Spacers are needed to hold the three coils of a 385 kg transformer between its steel clamps. One sits in front of the limb and one behind it, at both ends of each coil. Dimensions are from the limb's face and the limb's middle.

- The clamp's flange reaches 50 mm out from the limb. The coil's end is 15 mm from it.
- The coil fills the space from 1 to 22 mm and from 30 to 48 mm off the limb. The 8 mm between is a cooling duct, which must stay open to the air. Sticks in the duct begin 34 mm to each side of the middle.
- Leads leave the coil's end from 26 mm sideways.
- The clamp is earthed. The coil needs 14 mm of creepage to it.
- Load: at most a sixth of the transformer's weight, 630 N, besides the clamping.
- The coils run hot, and the whole transformer is varnished after assembly.
- 2,400 a year.

This is a compression piece that must also insulate. GPO-3, a glass-fibre polyester laminate, does both and keeps its thickness under pressure beside a hot coil. It is bought as strip and sawn to length, with no other work.

The 15 mm height fills the gap between clamp and coil, and gives 15 mm of creepage where 14 mm is needed. The depth is 49 mm, from 1 mm off the limb to the flange's edge, so both parts of the coil rest on it.

The width is only 40 mm. The block thus ends 6 mm short of the nearest lead, and leaves 14 mm of the duct's mouth open between itself and the stick on each side. A block across the whole limb would shut off the air there.

The coil touches it over 21 + 18 = 39 mm of its depth. From the weight the pressure is 630 / (39 x 40) = 0.4 N/mm², which is very little for this laminate. Varnish fixes the block in place, so it has no holes.

The part in FreeCAD (millimetres):

```python
"""Transformer block."""

import FreeCAD as App
import Part
from FreeCAD import Vector

# 75 kVA, 400 / 600 V, 48 / 72 turns, 1.41 T; 1.65 T at 440 V and 47 Hz
limb = 100
window_h = 320
gap = 0
coil_h = 290
flange = 50

FORMER = (1, 4)
BLOCK_SHARE = 0.4

yoke_z = limb + window_h + gap
coil_z = (limb + yoke_z - coil_h) / 2

width = BLOCK_SHARE * limb
spacer = Part.makeBox(width, flange - FORMER[0], coil_z - limb, Vector(-width / 2, -flange, 0))

result = spacer
Part.show(result)
```
